- Carries a six-axis welding arm on its pedestal and houses the first joint's drive. Datum: underside and vertical joint axis.
- Pedestal: four M8 threads on a 170 mm square; two 8 mm dowels 180 mm apart, 7 mm proud.
- Drive: 142 mm flange whose underside lies at 241 mm, with a 115.92 mm pilot below it. Twelve M5 screws on a 132 mm circle reach 9 mm below the flange, a 5 mm dowel 5.5 mm. The 114 mm body, with its cable guide, hangs to about 103 mm.
- Shaft seal: 145 mm outside, 8 mm wide, top at 282 mm. Around it sits a trim ring, 166 mm bore, 22 mm wide.
- Rear socket at 55 mm height: 19.6 mm body, four M3 on a 19.8 mm square. An M4 earth terminal is needed inside.
- Wiring is done from below; a 160 x 3 mm lid with eight M3 screws on 148 mm closes it.
- Loads: 550 N m tilt, 430 N m twist. IP67. 200 a year.

The drive hangs inside a tall, sealed housing with a foot, a socket boss and an internal shelf. At 200 a year a cored sand casting in A356 forms all of these in one piece, and only the interfaces are milled.

- The column is 174 mm outside with a 5 mm wall. Its section modulus is about 109,000 mm³, so 550 N m gives 5 MPa. Strength doesn't set this wall.
- An 11 mm shelf at 241 mm gives the M5 screws their 9 mm of thread. Its 116 mm bore centres the drive.
- The foot is 198 mm square, spot-faced to 13 mm under the bolts. Tipping about its edge pulls each of two bolts with 550 / 0.184 / 2 = 1.5 kN.
- The foot's top slopes toward the column as draft.
- A 130 mm opening below admits hands and plugs. The lid lies in a 7 mm recess, clear of the pedestal, with a gasket step inside its screws.
- A cast lug takes the earth screw, which goes in from below. From the edge of the 130 mm opening out to the wall, the lug is solid down to the foot's inner floor. A free lug would leave a slot only 3 mm high and up to 17 mm deep there, and a sand core that thin breaks or burns in.

CAD program (build123d, mm):

```python
"""Base."""

import math
from types import SimpleNamespace
from build123d import *

UPPER_ARM = 700  # J2 to J3
J1_SEAM, J2_SEAM, J3_SEAM = 282, 138, 78  # above the foot; beside J1; beside J4
J4_SEAM, J5_SEAM, J6_SEAM = 173, 52, 111  # from J3; beside J4; from J5
J5_CLOCK = 210  # its cartridge is turned so that the tall motor plug lies where the cover is highest
J6_CLOCK = 270  # and this one so that J5's cable anchor reaches in between its plugs
BASE_D, BASE_WALL, BASE_BLEND = 174, 5, 8
FOOT, FOOT_T, FOOT_CORNER, FOOT_RISE = 198, 14, 10, 2
FOOT_BOLTS = 170
FOOT_BOLT = 8
FOOT_SPOT = 26
FOOT_SEAT = 13
FOOT_DOWELS, FOOT_DOWEL = 180, (8, 16)  # two, which find the arm's place on the pedestal again
EARTH_ANGLE = 45
EARTH_R = 54
EARTH_HEIGHT = 22
EARTH_LUG = 14
EARTH_LUG_T = 8
EARTH_SCREW = (4, 8)
SOCKET_HEIGHT, SOCKET_FACE, SOCKET_BOSS, SOCKET_HOLE, SOCKET_PITCH = 55, 91, 44, 20, 19.8  # M23 flange socket
RINGS = {"base": (175, 166, 22), "forearm": (101, 96, 22), "wrist": (84, 80, 21)}
GLUE_GAP = 0.2  # on the diameter
CAST_FILLET = 3
WRIST_BOSS_RELIEF = 16
REDUCER_SCREWS = 12
PIN_ANGLE = 45
DOWEL_PLAY = 0.05  # a dowel beside a pilot is pressed into one piece, and the hub, forearm or head bracket slips over it
LEAD_IN = 0.5
RUN_GAP = 0.5
BEARING_LIP, SPRING_HEIGHT, CARRIER_SPIGOT, CARRIER_REBATE = 1, 1.2, 2, 1.5
CLIP_ROOM = 2.5
INPUT_SEAL_T = 4
SLEEVE_T = 1.5
RING_T, RING_HUB, READER_T = 1.5, 3.5, 1.5  # encoder
TIE_NECK = 4
LINER_WALL = 0.5
LINER_END_PLAY = 0.6
GUIDE_LIP = 1
BOARD_T = 1.6
BOARD_GAP = 4
SPOT_DEPTH = 2


def joint_size(like=None, **sizes):
    """A cartridge's sizes, with the levels of its stack worked out from the reducer backward.

    name is the size of its reducer, motor that of its motor and brake, and rear that of its carrier, encoder and drive."""
    given = (like.given if like else {}) | sizes
    s = SimpleNamespace(given=given, **given)
    s.bore, s.race, s.race_width = s.bearing
    s.nose, s.tail, s.hollow = s.bore - 1, s.bore - 2, s.tube[0] + 2 * RUN_GAP  # motor shaft
    s.hexagon = s.nose + 5  # brake hub
    s.track, s.mouth, s.seal_width = s.seal
    s.hub, s.hub_tip, s.throat = s.track - 2 * SLEEVE_T, s.seam - s.seal_width - RUN_GAP, s.od + RUN_GAP
    s.hub_floor = s.hub_back - SPOT_DEPTH
    s.wave_hub, s.seal_bore = s.input_seal
    s.cam_back = INPUT_SEAL_T + RUN_GAP - s.depth
    s.gear_face = s.cam_back + s.cam + RUN_GAP
    s.wave_end = s.gear_face + INPUT_SEAL_T
    s.keeper_seat = s.keeper[1] - s.flange + RUN_GAP
    s.recess = -s.depth - RUN_GAP
    s.front = s.recess - BEARING_LIP
    s.collar = s.front - s.race_width
    s.wall = s.collar - CLIP_ROOM
    s.stack_top = s.wall - 1 - s.heads
    s.stack_end = s.stack_top - s.stack
    s.coil_end = s.stack_end - s.heads
    s.carrier = s.coil_end - 1.5
    s.housing_end = s.carrier - CARRIER_SPIGOT
    s.rear_bearing = s.carrier - s.race_width
    s.spring = s.rear_bearing - SPRING_HEIGHT
    s.back = s.rear_bearing - 2.5
    s.brake_hub_end = s.rear_bearing - s.brake_hub
    s.rebate = s.back + CARRIER_REBATE
    s.brake_end = s.back - s.brake_length
    s.tail_end = s.brake_end - RUN_GAP - RING_HUB - RING_T
    s.reader = s.tail_end - RUN_GAP
    s.code_face = s.reader - READER_T - RUN_GAP
    s.tube_bearing = s.code_face - RING_T - RUN_GAP - s.race_width
    s.plate = s.tube_bearing - BEARING_LIP
    s.tube_end, s.board = s.plate - RING_HUB, s.plate - BOARD_GAP
    s.encoder_seat = s.housing_end - RUN_GAP - s.encoder_screw[1]
    s.reader_d = s.rear_pcd - s.window + 3
    s.reader_pcd = s.reader_d - 9
    s.coil_r = (s.stator / 2 - s.rim + s.stator_bore / 2 + 1.3) / 2
    s.out_bore = s.wave_hub + 1
    s.anchor_r = s.out_bore / 2 + 3
    s.tube_flange = 2 * s.anchor_r + 7
    s.dowel_angle, s.dowel_hole = 180 / s.out_screws, s.dowel[0] + DOWEL_PLAY
    s.front_tie, s.rear_tie = s.out + s.anchor_tie, s.board - BOARD_T - s.plate_tie
    s.liner, s.liner_length = s.wire_hole + 2 * LINER_WALL, round(s.front_tie - s.rear_tie - TIE_NECK - 2 * GUIDE_LIP - LINER_END_PLAY)
    return s


LARGE = joint_size(  # J1
    name="32", motor="32", rear="32", ratio=120, od=142, pcd=132, screw=(5, 35), pin=(5, 20), keeper=(3, 12), lug=19, ring=24, pilot=100, depth=10, wave=80, cam=11, input_seal=(28, 35),
    out_d=110, out=30, out_pcd=86, out_screws=12, out_screw=(6, 20), dowel=(5, 12), seal=(125, 145, 8), seam=34,
    flange=7, seat=11, seat_bore=116, hub_back=44, hub_hole=64, spot=100,
    stator=100, stack=25, heads=6, stator_bore=75, rim=2.5, rotor_bore=62, lead=2, leads=6, notch=16, housing=114, rear_pcd=107, rear_screw=(3, 12),
    bearing=(25, 37, 7), inner_ring=28.8, washer=(31, 36.5), washer_t=0.4, brake_d=83.5, brake_length=18, brake_hub=18, brake_pcd=76, brake_screw=(3, 25), code_ring=44, window=20, encoder_screw=(3, 35),
    tube=(19, 16), board_d=114, socket_r=36, motor_r=39, gap_pad=(22, 14, 38), board_screw=(3, 6), bridge=8, bridge_screw=(3, 10), wire_hole=9, anchor_tie=20, plate_tie=30)
LARGEST = joint_size(  # J2
    LARGE, name="40", motor="40", od=170, pcd=158, screw=(6, 35), pin=(6, 20), lug=18, pilot=126, depth=20, wave=98, cam=14,
    out_d=135, out_pcd=100, out_screws=16, dowel=(6, 12), seal=(150, 172, 8), seat_bore=140, hub_hole=76, spot=114, stack=30)
MEDIUM = joint_size(  # J3
    name="25", motor="25", rear="25", ratio=100, od=110, pcd=102, screw=(4, 30), pin=(4, 20), keeper=(3, 12), lug=15, ring=19, pilot=80, depth=8, wave=61, cam=9, input_seal=(28, 35),
    out_d=85, out=24, out_pcd=66, out_screws=12, out_screw=(5, 16), dowel=(4, 10), seal=(95, 112, 7), seam=28,
    flange=6, seat=9, seat_bore=95, hub_back=36, hub_hole=50, spot=78,
    stator=80, stack=20, heads=5, stator_bore=59, rim=2.2, rotor_bore=46, lead=1.6, leads=6, notch=12, housing=94, rear_pcd=87, rear_screw=(3, 12),
    bearing=(25, 37, 7), inner_ring=28.8, washer=(31, 36.5), washer_t=0.4, brake_d=72, brake_length=19, brake_hub=18, brake_pcd=64, brake_screw=(3, 25), code_ring=44, window=20, encoder_screw=(3, 35),
    tube=(19, 16), board_d=94, socket_r=31, motor_r=33, gap_pad=(20, 12, 38), board_screw=(3, 6), bridge=3, bridge_screw=(3, 10), wire_hole=9, anchor_tie=38, plate_tie=8)
SMALL = joint_size(  # J5: the motor's front bearing stands inside the hat of the flexspline, and the output reaches into the wrist
    name="17", motor="17", rear="17", ratio=100, od=74, pcd=68, screw=(3, 20), pin=(3, 12), keeper=(2.5, 12), lug=9, ring=12, pilot=34, depth=-4, wave=42, cam=6.5, input_seal=(20, 26),
    out_d=54, out=27, out_pcd=44, out_screws=8, out_screw=(4, 14), dowel=(3, 8), seal=(62, 76, 5), seam=18.5,
    flange=4.5, seat=7, seat_bore=62, hub_back=37, hub_hole=36, spot=53,
    stator=50, stack=14, heads=4, stator_bore=35, rim=1.6, rotor_bore=26, lead=1.3, leads=3, notch=10, housing=61, rear_pcd=55, rear_screw=(2.5, 10),
    bearing=(17, 26, 5), inner_ring=19.9, washer=(21.4, 25.6), washer_t=0.3, brake_d=48, brake_length=12, brake_hub=12, brake_pcd=40, brake_screw=(3, 18), code_ring=28, window=12, encoder_screw=(2.5, 30),
    tube=(12, 10), board_d=61, socket_r=19, motor_r=19, gap_pad=None, board_screw=(2.5, 6), bridge=2, bridge_screw=(2.5, 10), wire_hole=7, anchor_tie=28, plate_tie=8)
SUNK = joint_size(SMALL, seam=29.5, anchor_tie=8, plate_tie=28)  # J6: the same cartridge in a deeper mouth, with its room for the wires behind it
ROLL = joint_size(  # J4, whose output bearing carries the whole forearm
    SMALL, name="20", od=90, pcd=84, ring=15, pilot=62, depth=10, wave=49, cam=7.5,
    out_d=64, out=19, out_pcd=46, seal=(75, 92, 5), seam=21.5, seat_bore=72, hub_back=29, spot=55, plate_tie=SUNK.plate_tie)
CLEARANCE = {2.5: 2.9, 3: 3.4, 4: 4.5, 5: 5.5, 6: 6.6, 8: 9}
facing = lambda origin, way, x=(0, 1, 0): Location(Plane(origin, x_dir=x, z_dir=way))
MOUTHS = {
    "base": (LARGE, facing((0, 0, J1_SEAM - LARGE.seam), (0, 0, 1), (-1, 0, 0))),
    "shoulder": (LARGEST, facing((LARGEST.seam - J2_SEAM, 0, 0), (-1, 0, 0), (0, -1, 0))),
    "upper arm": (MEDIUM, facing((-J3_SEAM - MEDIUM.seam, 0, UPPER_ARM), (1, 0, 0))),
    "elbow": (ROLL, facing((0, 0, J4_SEAM - ROLL.seam), (0, 0, 1))),
    "forearm": (SMALL, facing((SMALL.seam - J5_SEAM, 0, 0), (-1, 0, 0), (0, -1, 0)) * Rot(0, 0, J5_CLOCK)),
    "wrist": (SUNK, facing((0, 0, SUNK.seam - J6_SEAM), (0, 0, -1)) * Rot(0, 0, J6_CLOCK))}
BASE_SOCKET = facing((0, SOCKET_FACE, SOCKET_HEIGHT), (0, 1, 0), (1, 0, 0))
EARTH = Rot(0, 0, EARTH_ANGLE) * facing((EARTH_R, 0, EARTH_HEIGHT), (0, 0, -1), (1, 0, 0))
LID_D = 160
LID_RECESS = 7
LID_HOLE = 130
LID_PCD = 148
LID_SCREWS = 8
LID_SCREW = (3, 8)
LID_THREAD = 6
LID_STEP = 141
GASKET_GAP = 1.4


def half_section(points):
    """The sketch of a turned piece, from (diameter, z) corners; a third number is a chamfer."""
    flat, outline = [Vector(d / 2, 0, z) for d, z, *_ in points], []
    for k, (corner, (_, _, *edge)) in enumerate(zip(flat, points)):
        outline += [corner + (flat[n % len(flat)] - corner).normalized() * edge[0] for n in (k - 1, k + 1)] if edge else [corner]
    return Face(Wire.make_polygon(outline))


def turned(points):
    return Solid.revolve(half_section(points), 360, Axis.Z)


def rod(d, z0, z1):
    return Solid.make_cylinder(d / 2, abs(z1 - z0), Plane.XY.offset(min(z0, z1)))


def around(pcd, count, z=0, start=0):
    """Places on a bolt circle."""
    return [Rot(0, 0, start + k * 360 / count) * Pos(pcd / 2, 0, z) for k in range(count)]


def corners(x_pitch, y_pitch, z=0):
    return [Pos(x * x_pitch / 2, y * y_pitch / 2, z) for x, y in ((1, 1), (-1, 1), (-1, -1), (1, -1))]


def holes(places, d, depth):
    """Round tools that go down from each place."""
    return [at * rod(d, -depth, 0) for at in places]


def tongue(width, length, z0, z1, draft=0):
    """A bar along +x with a round end about the origin; with draft it widens toward z1."""
    low, high = width / 2, width / 2 + (z1 - z0) * math.tan(math.radians(draft))
    across = lambda *points: Face(Wire.make_polygon([(0, y, z) for y, z in points]))
    end = Solid.revolve(across((0, z0), (low, z0), (high, z1), (0, z1)), 180, Axis.Z)
    return end + Solid.extrude(across((-low, z0), (low, z0), (high, z1), (-high, z1)), (length, 0, 0))


def bore_end(s):
    return -s.flange - s.seat - 1 - WRIST_BOSS_RELIEF * (s is SUNK)


def seat_threads(s):
    """Place and depth of each. J6's first is blind, and ends short of the cover's lowest screw."""
    return [(at, s.seat + (0.4 if s is SUNK and not k else 1.5)) for k, at in enumerate(around(s.pcd, REDUCER_SCREWS, -s.flange))]


def mouth_cuts(s):
    """Seal bore with its shoulder, seat, pilot bore, tapped holes and dowel hole for a cartridge."""
    shoulder, through = s.seam - s.seal_width, bore_end(s)
    bore = turned([(0, s.seam + 1), (s.mouth + 2 * LEAD_IN + 2, s.seam + 1), (s.mouth, s.seam - LEAD_IN), (s.mouth, shoulder), (s.throat, shoulder), (s.throat, -s.flange),
                   (s.seat_bore, -s.flange, LEAD_IN), (s.seat_bore, through), (0, through)])
    return [bore, *(at * rod(s.screw[0], -depth, 1) for at, depth in seat_threads(s)), *holes(around(s.pcd, 1, 1 - s.flange, PIN_ANGLE), s.pin[0], s.seat + 2)]


BASE_RING_SEAT = J1_SEAM - RINGS["base"][2]
BASE_SEAT = J1_SEAM - LARGE.seam - LARGE.flange
BASE_BORE = BASE_D - 2 * BASE_WALL


def base_outside(foot, corner, bottom=0):
    """Column, foot and socket boss. The foot rises toward the column, which is its draft."""
    with BuildPart() as outside:
        with BuildSketch(Plane.XZ) as half:
            Polygon((0, bottom), (FOOT, bottom), (FOOT, FOOT_T - FOOT_RISE), (BASE_D / 2, FOOT_T + FOOT_RISE), (BASE_D / 2, BASE_RING_SEAT), (0, BASE_RING_SEAT), align=None)
            fillet(half.vertices().sort_by_distance((BASE_D / 2, FOOT_T, 0))[0], BASE_BLEND)
        revolve()
        with BuildSketch(Plane.XY.offset(bottom)):
            RectangleRounded(foot, foot, corner)
        extrude(amount=J1_SEAM, mode=Mode.INTERSECT)
        add(BASE_SOCKET * turned([(0, -bottom), (SOCKET_BOSS + bottom / 3, -bottom), (SOCKET_BOSS + 4, -12), (0, -12)]))
        fillet(outside.edges(Select.NEW), CAST_FILLET)
    return outside.part


def base_room():
    rib, lip = BASE_SEAT - LARGE.seat, BASE_RING_SEAT - 4
    inside = turned([(0, FOOT_T + 3), (BASE_BORE, FOOT_T + 3, 3), (BASE_BORE, rib, 3), (LARGE.seat_bore - 5, rib), (LARGE.seat_bore - 5, BASE_SEAT + SPOT_DEPTH),
                     (BASE_BORE, BASE_SEAT + SPOT_DEPTH, 3), (BASE_BORE, lip, 3), (0, lip)])
    # The earth lug runs down into the foot's floor, as a sand core can't fill a 3 mm slot between them; the lid's opening frees its underside
    return inside - EARTH * tongue(EARTH_LUG, 35, -EARTH_LUG_T, EARTH_HEIGHT - FOOT_T)


s, mouth = MOUTHS["base"]
with BuildPart() as base:
    add(base_outside(FOOT, FOOT_CORNER))
    add(rod(RINGS["base"][1] - GLUE_GAP, BASE_RING_SEAT, J1_SEAM))
    add(base_room(), mode=Mode.SUBTRACT)
    add([mouth * tool for tool in mouth_cuts(s)], mode=Mode.SUBTRACT)
    add([rod(LID_D + 1, 0, LID_RECESS), rod(LID_STEP, 0, LID_RECESS + GASKET_GAP), rod(LID_HOLE, 0, EARTH_HEIGHT - SPOT_DEPTH)], mode=Mode.SUBTRACT)
    add(holes(around(LID_PCD, LID_SCREWS, LID_RECESS + LID_THREAD), LID_SCREW[0], LID_THREAD + 1), mode=Mode.SUBTRACT)
    add(holes(around(FOOT_DOWELS, 2, FOOT_DOWEL[1] / 2, 90), FOOT_DOWEL[0], FOOT_DOWEL[1]), mode=Mode.SUBTRACT)
    add([EARTH * rod(EARTH_SCREW[0], -EARTH_LUG_T, 0), EARTH * rod(EARTH_LUG + 2, 0, SPOT_DEPTH)], mode=Mode.SUBTRACT)
    with Locations(*corners(FOOT_BOLTS, FOOT_BOLTS, 2 * FOOT_T)):
        CounterBoreHole(CLEARANCE[FOOT_BOLT] / 2, FOOT_SPOT / 2, 2 * FOOT_T - FOOT_SEAT, 3 * FOOT_T)
    add([BASE_SOCKET * tool for tool in (rod(SOCKET_HOLE, -15, 1), *holes(corners(SOCKET_PITCH, SOCKET_PITCH), 3, 6))], mode=Mode.SUBTRACT)

result = base.part
```
